Clean-water tank for a floor-scrubbing robot: 70 L with detergent, 800 a year. Our moulds for large hollow pieces have two halves only.

x left, y rearward from the drive axle, z from the floor; mm.
- Stands on a plate at z 290, bolted from below at x ±215, y −400 and −30.
- Batteries and clamp fill x ±177 up to z 461, back to y 58; the clamp's two upper edges, at x ±32 from y −232 to 18, may carry the tank; steel strips reach x ±185 up to z 360.
- Ahead of y −440, pump, tubes and cables reach z 456; a hose comes down at x −157 to −119 ahead of y −475, and leaves to the right at z 563 to 601.
- Another tank lies above z 689 ahead of y −128.
- The shell allows x ±242 up to z 578, ±192 at 752, and y −546 in front. Hoses begin at y 109.
- Ports: outlet in front at x −213, z 332; float in front at x 213, z 402; 50 mm filler behind at x 0, z 692; sight hose behind at x −210, z 322; drains below at x ±216, y −190; a vent on top.

To reach 70 L the tank must use the room beside the batteries as well as above them, so it becomes a saddle with two legs. Its roof steps down to z 684 under the other tank, and a nose reaches forward over the pump.

Rotational moulding in HDPE suits a closed shape of this size at 800 a year. The mould opens upward. The tunnel over the batteries is then a short core, with 2° of draft: its half width grows from 183 mm at the top to 189 at the floor, and still clears the steel strips.

The wall is 5 mm. At the foot the water presses with only 0.46 m of head, or 4.5 kPa. The saddle's flat is 366 mm wide, though, and left free it would sag by several millimetres; it settles on the clamp's edges, 1 mm below.

Below the saddle the legs are separate, and over 3 L would be stranded in the left one. So each leg has a hose port at z 364 to join them. What lies below the left port, about 1.5 L, leaves only by the drain that each leg has in its floor. The top rear edge is bevelled by 15 mm for the hoses' bends. All ports are drilled afterwards for spin-welded fittings, so the mould needs no inserts.

The part in CadQuery (millimetres):

```python
"""Fresh tank."""

import math
import cadquery as cq

TANK_WALL = 5  # rotomoulded polyethylene
BODY_FLOOR = 290
SIGHT_Z = (322, 777)
TAP_AT = (-461, 332)
SADDLE_Z = 462
INSERT_HOLE = 16
FRESH_Y, FRESH_TOP, FRESH_HALF = (-440, 105), 750, 240  # 70 litres, a tank of its own inside the body as the mould has two halves only
TUNNEL_X, LEG_END = (183, 189), (70, 480)  # the tunnel's flanks have 2 degrees of draft; y and top of the step behind the legs
FRESH_SECTION = [(TUNNEL_X[0], SADDLE_Z), (TUNNEL_X[1], BODY_FLOOR), (FRESH_HALF, BODY_FLOOR), (FRESH_HALF, 578), (190, FRESH_TOP)]
FRESH_STEP, FRESH_NOSE_Z = (-122, 684), 474  # ahead of the step its top lies under the waste tank; its nose overhangs the legs
FRESH_BEVEL = 15  # on its top rear edge, under the air hoses' bends
FRESH_NOSE = [(-110, FRESH_Y[0]), (-110, -524), (186, -524), (300, -468)]  # leaves room for the drain hose
FRESH_BOLTS = [(x, y) for x in (-215, 215) for y in (-400, -30)]
FRESH_DRAINS = [(x, -190) for x in (-216, 216)]  # a plug under each leg, reached from below
BOSS_HOLE = 26
FILL_Z = 692
FILL_HOLE = 50


def inset(corners, t):
    """The same corners, t further inside."""
    spots = [cq.Vector(*c) for c in corners]
    hand = math.copysign(1, sum(a.cross(b).z for a, b in zip(spots, spots[1:] + spots[:1])))
    moved = []
    for i, corner in enumerate(spots):
        a, b = (corner - spots[i - 1]).normalized(), (spots[(i + 1) % len(spots)] - corner).normalized()
        spot = corner + cq.Vector(-a.y - b.y, a.x + b.x) * (hand * t / (1 + a.dot(b)))
        moved.append((spot.x, spot.y))
    return moved


def sharp_edges(solid):
    """The edges where two faces meet at an angle, each with its middle and the difference of the faces' normals."""
    sides = [(face, face.Edges()) for face in solid.Faces()]
    found = []
    for edge in solid.Edges():
        faces = [face for face, edges in sides if any(edge.isSame(e) for e in edges)]
        spot = edge.positionAt(0.5)
        turn = faces[0].normalAt(spot) - faces[-1].normalAt(spot)
        if turn.Length > 0.35:
            found.append((edge, spot, turn))
    return found


def tank_edges(solid, t, outer_r, root_r):
    """Rounds a tank's sharp edges, t below its skin: the hollow ones to root_r, the others to outer_r."""
    roots = [edge for edge, spot, turn in sharp_edges(solid) if solid.isInside(spot + turn * 0.2)]
    solid = solid.fillet(root_r + t, roots)
    return solid.fillet(outer_r - 0.85 * t, [edge for edge, spot, turn in sharp_edges(solid)])


def fresh_form(t=0):
    section = FRESH_SECTION + [(-x, z) for x, z in reversed(FRESH_SECTION)]
    saddle = (
        cq.Workplane("XZ", origin=(0, FRESH_Y[1] - t, 0))
        .polyline(inset(section, t)).close()
        .extrude(600 + FRESH_Y[1] - t)
        .edges("|Y").edges(">>Z[-2]").fillet(40 - t)  # shoulders
        .edges("|Y").edges(">>Z[1]").fillet(20 + t)  # tunnel roof
        .edges("|Y").edges("<Z").fillet(10 - t)  # feet
    )
    bevel = FRESH_Y[1] + FRESH_TOP - FRESH_BEVEL
    profile = [(FRESH_Y[0], 200), (LEG_END[0], 200), LEG_END, (200, LEG_END[1]), (200, bevel - 200), (bevel - 800, 800), (FRESH_STEP[0], 800), FRESH_STEP,
               (-700, FRESH_STEP[1]), (-700, FRESH_NOSE_Z), (FRESH_Y[0], FRESH_NOSE_Z)]
    plan = [(-300, FRESH_Y[0]), *FRESH_NOSE, (300, 300), (-300, 300)]
    tank = (
        saddle
        .intersect(cq.Workplane("YZ", origin=(-400, 0, 0)).polyline(inset(profile, t)).close().extrude(800))
        .intersect(cq.Workplane("XY").polyline(inset(plan, t)).close().extrude(900))
    )
    return cq.Workplane(obj=tank_edges(tank.solids().val(), t, 7, 4))


FRONT = cq.Workplane("XZ", origin=(0, FRESH_Y[0], 0))  # x across, z up, and its normal points forward
LEG_REAR = cq.Workplane("XZ", origin=(0, LEG_END[0], 0))
REAR = cq.Workplane("XZ", origin=(0, FRESH_Y[1], 0))
FLOOR = cq.Workplane("XY", origin=(0, 0, BODY_FLOOR))
TOP = cq.Workplane("XY", origin=(0, 0, FRESH_TOP))

OUTLET, FRESH_FLOAT = (-213, TAP_AT[1]), (213, 402)
BALANCE = [(x, 364) for x in (-213, 213)]  # a hose joins the saddle's two legs
GAUGE_PORT, VENT = (-210, SIGHT_Z[0]), (16, 60)
FILL_PORT = (0, FILL_Z)

result = (
    fresh_form()
    .cut(fresh_form(TANK_WALL))
    .copyWorkplane(FLOOR).pushPoints(FRESH_BOLTS).circle(INSERT_HOLE / 2).cutBlind(8)
    .copyWorkplane(FLOOR).pushPoints(FRESH_DRAINS).circle(BOSS_HOLE / 2).cutBlind(8)
    .copyWorkplane(FRONT).pushPoints([OUTLET, FRESH_FLOAT]).circle(BOSS_HOLE / 2).cutBlind(-8)
    .copyWorkplane(FRONT).pushPoints(BALANCE).circle(12 / 2).cutBlind(-8)
    .copyWorkplane(LEG_REAR).pushPoints([GAUGE_PORT]).circle(12 / 2).cutBlind(8)
    .copyWorkplane(TOP).pushPoints([VENT]).circle(12 / 2).cutBlind(-8)
    .copyWorkplane(REAR).pushPoints([FILL_PORT]).circle(FILL_HOLE / 2).cutBlind(8)
)
```
